Design the left-hand support for the pilot's camera in a drone's nose. Datum: craft centre, x right as seen from the front, y to the tail, z = 0 at the main plate's top. The camera is 14 mm wide, centred on x = 0, and tilts about y = -50.3, z = -5.2, where an M2 x 4 screw enters its side thread, 2.5 mm deep. Its circuit board's rear face is 2.5 mm behind that axis.

The pilot sets the tilt by hand, level to at least 25° up, and it must stay put. A hard knock gives about 9 mN m about the axis. The lens must never swing down, as blades turn below.

A 2 mm thick rail runs from x = -10.7 to -14.8, with a lug reaching in to -9.3. M2 screws pass it at (-12.8, -58.5), into a post, and at (-11.4, -40.3), needing a nut beneath. Another mount covers the plate's top behind y = -43. 300 a year, rigid filament only.

The gap between camera and lug is 2.3 mm, so the wall is 2 mm thick. I print it in PETG, on its top edge, so that the layers run along the front ear.

The camera's screw is pivot and clamp in one: it presses the wall on the case, and with 2 mm of wall it still has 2 mm of thread. I expect about 20 mN m of friction from the camera's screws, to be tested, against the 9 mN m of a knock.

If it does slip, a wedge on the inner face catches the camera's board. It stands 1.2 mm proud, and its two faces stop the tilt at 0 and 30°, so the lens can't drop among the blades.

The front ear lies on the rail, 2 mm thick, with a 3 mm gusset under its web. The rear ear goes under the rail, because the top is taken there, and has a pocket 0.8 mm deep that keeps the nut from turning.

The model, in OpenSCAD:

```openscad
// Left cheek. A wedge behind the camera's board ends the tilt both ways, so that a knock can't swing the camera against a blade.

$fn = 96;
EPS = 0.001;

M2_CLEAR = 2.2;
NUT_TRAP = 4.1;  // hexagon pockets in the printed mounts
NUT_SINK = 0.8;
PLATE_T = 2.0;
RAIL_X = 12.8;
END_POST_Y = 58.5;
MOUNT_SCREW_X = 11.4;
MOUNT_SCREW_Y = -40.3;
CAMERA_W = 14.0;
PIVOT_Y = -50.3;
PIVOT_Z = -5.2;  // from the top of the main plate
TILT_MAX = 30;
CASE_BACK = 1.7;
CAMERA_BOARD_T = 0.8;
CHEEK_T = 2.0;
EAR_T = 2.0;
CHEEK_EAR_R = 2.8;
CHEEK_WEB = 2.3;
REAR_EAR_R = 3.1;
GUSSET_OUT = 1.5;  // under the front ear's web
GUSSET_H = 3.0;
STOP_L = 3.2;
STOP_T = 1.2;
CHEEK_OUTLINE = [  // y, z, radius
    [-37.9, -4.6, 0.5], [-37.9, -0.4, 0], [-41.9, -0.4, 0], [-43.2, EAR_T, 0.8], [-58.2, EAR_T, 0],
    [-59.4, -1.8, 1], [-62.9, -2.4, 1], [-63.2, -5.6, 1.5], [-57.0, -9.5, 3], [-45.0, -9.5, 3]
];

inside = CAMERA_W / 2;
outside = inside + CHEEK_T;

function polar(r, angle, about = [0, 0]) = about + r * [cos(angle), sin(angle)];
function xy(v) = [v[0], v[1]];
function unit(v) = v / norm(v);

// Points of the arc that rounds corner p between its neighbours
function corner_arc(before, p, after, r) =
    r == 0 ? [p] :
    let (
        a = unit(before - p),
        b = unit(after - p),
        half = acos(a * b) / 2,
        centre = p + unit(a + b) * r / sin(half),
        start = p + a * r / tan(half) - centre,
        from = atan2(start[1], start[0]),
        turn = sign(a[1] * b[0] - a[0] * b[1]) * (180 - 2 * half),
        steps = max(2, ceil($fn * abs(turn) / 360))
    )
    [for (i = [0 : steps]) polar(r, from + turn * i / steps, centre)];

// An outline through corners [x, y, radius]
module rounded(corners) {
    n = len(corners);
    polygon([
        for (i = [0 : n - 1])
            each corner_arc(xy(corners[(i + n - 1) % n]), xy(corners[i]), xy(corners[(i + 1) % n]), corners[i][2])
    ]);
}

// Extrudes a profile drawn in y and z along x, from x
module along_x(x, length) {
    translate([x, 0, 0])
        rotate([90, 0, 90])
            linear_extrude(length)
                children();
}

module front_ear() {  // on the rail
    linear_extrude(EAR_T) {
        translate([RAIL_X, -END_POST_Y])
            circle(CHEEK_EAR_R);
        translate([outside - EPS, -END_POST_Y + CHEEK_EAR_R - CHEEK_WEB])
            square([RAIL_X - outside + EPS, CHEEK_WEB]);
    }
    translate([0, -END_POST_Y + CHEEK_EAR_R, 0])
        rotate([90, 0, 0])
            linear_extrude(CHEEK_WEB)
                polygon([
                    [outside - EPS, -GUSSET_H], [outside, -GUSSET_H], [outside + GUSSET_OUT, 0],
                    [outside + GUSSET_OUT, EPS], [outside - EPS, EPS]
                ]);
}

module rear_ear() {  // under the rail
    translate([0, 0, -PLATE_T - EAR_T - NUT_SINK])
        linear_extrude(EAR_T + NUT_SINK) {
            translate([MOUNT_SCREW_X, MOUNT_SCREW_Y])
                circle(REAR_EAR_R);
            translate([outside - EPS, MOUNT_SCREW_Y - REAR_EAR_R])
                square([MOUNT_SCREW_X - outside + EPS, 2 * REAR_EAR_R]);
        }
}

module cheek() {
    bottom = -PLATE_T - EAR_T - NUT_SINK;
    difference() {
        union() {
            along_x(inside, CHEEK_T)
                rounded(CHEEK_OUTLINE);
            front_ear();
            rear_ear();
        }
        // nut trap
        translate([MOUNT_SCREW_X, MOUNT_SCREW_Y, bottom - EPS])
            rotate(30)
                cylinder(h = NUT_SINK + EPS, r = NUT_TRAP / 2 / cos(30), $fn = 6);
        // ear screws
        for (p = [[RAIL_X, -END_POST_Y], [MOUNT_SCREW_X, MOUNT_SCREW_Y]])
            translate([p[0], p[1], bottom - EPS])
                cylinder(h = EAR_T - bottom + 2 * EPS, d = M2_CLEAR);
        // pivot
        along_x(inside - EPS, CHEEK_T + 2 * EPS)
            translate([PIVOT_Y, PIVOT_Z])
                circle(d = M2_CLEAR);
    }
}

module tilt_stop() {
    back = CASE_BACK + CAMERA_BOARD_T;
    ridge = [PIVOT_Y + back, PIVOT_Z - back * tan(TILT_MAX / 2)];
    top = polar(STOP_L, 90 - TILT_MAX, ridge);
    along_x(inside - STOP_T, STOP_T + EPS)
        polygon([
            ridge, [ridge[0], ridge[1] - STOP_L], [top[0] + 1, ridge[1] - STOP_L],
            [top[0] + 1, top[1]], top
        ]);
}

mirror([1, 0, 0]) {
    cheek();
    tilt_stop();
}
```
